The right front foot of a walking toy dinosaur weighing up to 260 g. The child fits it to the shin by hand and it must not turn afterwards.

Datum: ankle axis; x toward the tail, y up, z out from the toy's middle plane, in mm.

- Shin between z 19 and 27, its front face at x -4 and its lower end at y -4.2.
- A 4 mm ankle hole runs through it, ribbed from z 27 in to 21.
- A ribbed hole for a 3 mm peg, 3 deep, at (4.5, 2.7) in the z 27 face.
- A soft cap, 8 across with a 3.6 bore 5.4 deep, closes the ankle against the z 19 face.
- Sole at y -11.4. Three clawed toes, the longest reaching 20 to 30 forward.
- Stay at least 5 from the middle plane, where the other foot passes.
- The whole weight may come on one toe tip.
- Smooth tables, indoors. 60,000 a year.

All the weight on the middle toe's tip, 25.5 mm ahead of the ankle, gives 2.6 x 25.5 = 66 N mm. The ankle pin alone would let the foot turn, so a second peg 5.2 mm away takes it: 13 N, under 2 MPa in shear on 3 mm.

A 3 mm plate lies on the shin's outer face and carries both pegs. The 4 mm ankle pin is 13.2 mm long, so it passes through the shin and fills the soft cap's bore but for 0.2 mm.

The middle toe stands in front of the shin, flat behind at x -4.5, which leaves 0.5 mm. One side toe stands on each side of the middle one, which spreads the sole from z 10 to 33 for a steady stance.

It is one ABS moulding, parted at the sole. Slides are needed because the pegs point sideways. The middle toe is hollowed and the side toes have conical pockets, all open at the sole, to limit sinking.

The part in CadQuery (millimetres):

```python
"""Front foot right. Drawn as the left foot, with z outward from the middle plane, then mirrored: the finished part lies at minus z, from about -10 to -33."""

from math import radians, tan
import cadquery as cq

WALL = 1.2
DRAFT = 1.0
PEG = 3.0
PEG_LONG = 3.0
PIN = 4.0
LINE_WIDE, LINE_DEEP = 0.6, 0.3  # panel lines
CAP_BORE_DEEP = 5.4


def peg(foot, length=PEG_LONG, d=PEG):
    """A peg with its lead-in."""
    return cq.Workplane("XY", origin=foot).circle(d / 2).extrude(-length).faces("<Z").edges().chamfer(0.3)


LEG_IN = 19.0
LEG_OUT = 27.0
ANKLE_KEY = (4.5, 2.7)
FOOT_BACK, ANKLE_IN, ANKLE_OUT, FOOT_MID = -4.5, LEG_OUT, 30.0, 21.5
SHEATH, RIDGE = 0.5, 1.2  # how far these stand off a toe
TOE_POCKETS = [(-6.3, 30), (-7.4, 13.3)]  # in the soles of the side toes
FRONT_FOOT = dict(
    sole=-11.4, disc=(3, -1.5), nicks=[(1.5, -11)], plate=[(-5.5, -11.4), (4.5, -11.4), (5, -7.5), (9.2, -5, 5), (8.8, 5.5, 5.5), (-1.5, 4.5, 5), (-5.5, -0.8)], collars=(-19.5, -12.3), heel=(-3.3, 9),
    middle=[(-11.4, -25.5, 20.5, 21.3, 6.6), (-8, -24.1, 20.8, 21.3, 6.3), (-4, -20.8, 21, 21.4, 5.9), (0, -15.4, 21.5, 21.5, 5.5), (3.5, -11.3, 21.5, 21.5, 5.1), (7.5, -8.6, 21.5, 21.5, 4.6)],
    side=[(-11.4, -15.6, 31.2, 28.5, 3.7), (-8.5, -14.3, 30.8, 28.4, 3.5), (-5.5, -12, 30.1, 28.2, 3.2), (-2.5, -10, 29.4, 28.1, 2.9), (0.3, -8.8, 28.8, 28, 2.5)])


def toe(rows, back=FOOT_BACK, lean=DRAFT, grow=0.0):
    """A toe lofted through pointed sections, flat behind, and grown by so much."""
    wires = []
    for y, tip, point, mid, half in rows:
        rear = back - (y - rows[0][0]) * tan(radians(lean))
        spots = [(0, 1), (0.45, 0.88), (0.85, 0.45), (1, 0), (0.85, -0.45), (0.45, -0.88), (0, -1)]
        curve = [
            cq.Vector(rear + (tip - 1.3 * grow - rear) * along, y, mid + (point - mid) * along + (half + grow) * out)
            for along, out in spots
        ]
        wires.append(cq.Wire.assembleEdges([
            cq.Edge.makeSpline(curve, parameters=[0, 2, 4, 5, 6, 8, 10]),
            cq.Edge.makeLine(curve[-1], curve[0]),
        ]))
    return cq.Workplane(obj=cq.Solid.makeLoft(wires))


def upright(plan, sole, nose=0.0):
    """A drafted prism that stands on the sole, from corners (x, z), its foremost corner rounded by nose."""
    corners = [(z, x) for x, z in plan]
    outline = cq.Sketch().polygon([*corners, corners[0]])
    if nose:
        outline = outline.vertices("<Y").fillet(nose)
    return cq.Workplane("ZX", origin=(0, sole - 1, 0)).placeSketch(outline).extrude(10 - sole, taper=DRAFT)


def sheathed(rows, collar, **heel):
    """A claw in its sheath, whose collar slopes back down both sides."""
    sole, _, point, mid, half = rows[0]
    reach = 1.5 * half
    plan = [(collar - 1.2, point), (collar + reach, mid + half + 2), (12, mid + half + 2), (12, mid - half - 2), (collar + reach, mid - half - 2)]
    return toe(rows, **heel).union(toe(rows, grow=SHEATH, **heel).intersect(upright(plan, sole, nose=2.2)))


def ankle_plate(plate):
    """The ankle plate, bevelled outside except along the sole and the back of the toes."""
    body = cq.Workplane("XY", origin=(0, 0, ANKLE_IN)).polyline([p[:2] for p in plate]).close().extrude(ANKLE_OUT - ANKLE_IN)
    for x, y, r in [p for p in plate if len(p) > 2]:
        corner = cq.selectors.NearestToPointSelector((x, y, (ANKLE_IN + ANKLE_OUT) / 2))
        body = body.edges(corner).fillet(r)
    return body.faces(">Z").edges("not(<X or <Y)").chamfer(0.4)


def foot(sole, disc, nicks, plate, collars, heel, middle, side):
    top, start = middle[-1][0], collars[0] + 3.5

    # middle toe with its ridge
    ridge = [(start, FOOT_MID - 1.2), (start, FOOT_MID + 1.2), (0, FOOT_MID + 3), (0, FOOT_MID - 3)]
    part = sheathed(middle, collars[0]).union(toe(middle, grow=RIDGE).intersect(upright(ridge, sole)))
    part = part.cut(
        cq.Workplane("XY", origin=(0, 0, 10))
        .polyline([(-11, top + 1.2), (-1, top - 4), (-1, top + 1.2)]).close()
        .extrude(25)
    )

    # side toes and ankle plate
    outside = cq.Workplane("XY", origin=(0, 0, ANKLE_IN)).box(80, 80, 20, centered=(True, True, False))
    part = part.union(sheathed(side, collars[1], back=heel[0], lean=heel[1]).intersect(outside))
    part = part.union(sheathed(side, collars[1], back=FOOT_BACK - 0.2).mirror("XY", (0, 0, FOOT_MID)))
    part = part.union(ankle_plate(plate))

    # hollows in the soles
    part = part.cut(toe([(sole - 1, *middle[0][1:]), *middle[1:-1]], FOOT_BACK - WALL, grow=-2.2))
    for x, z in TOE_POCKETS:
        pocket = cq.Solid.makeCone(1.7, 0.7, 6, cq.Vector(x, sole, z), cq.Vector(0, 1, 0))
        part = part.cut(cq.Workplane(obj=pocket))

    # ankle disc and panel lines
    part = part.union(cq.Workplane("XY", origin=(*disc, ANKLE_OUT - 0.2)).circle(3).extrude(0.8, taper=15))
    part = part.union(cq.Workplane("XY", origin=(*disc, ANKLE_OUT)).circle(1.7).extrude(1.2, taper=15))
    for x, y in nicks:
        face = cq.Plane(origin=(x, y + 1.5, ANKLE_OUT + 0.1), xDir=(1, 0, 0), normal=(0, 0, -1))
        part = part.cut(cq.Workplane(face).rect(LINE_WIDE, 3).extrude(LINE_DEEP + 0.1, taper=3))

    part = part.union(peg((*ANKLE_KEY, ANKLE_IN)))
    return part.union(peg((0, 0, ANKLE_IN), ANKLE_IN - LEG_IN + CAP_BORE_DEEP - 0.2, PIN))


part = foot(**FRONT_FOOT)

result = part.mirror("XY")
```
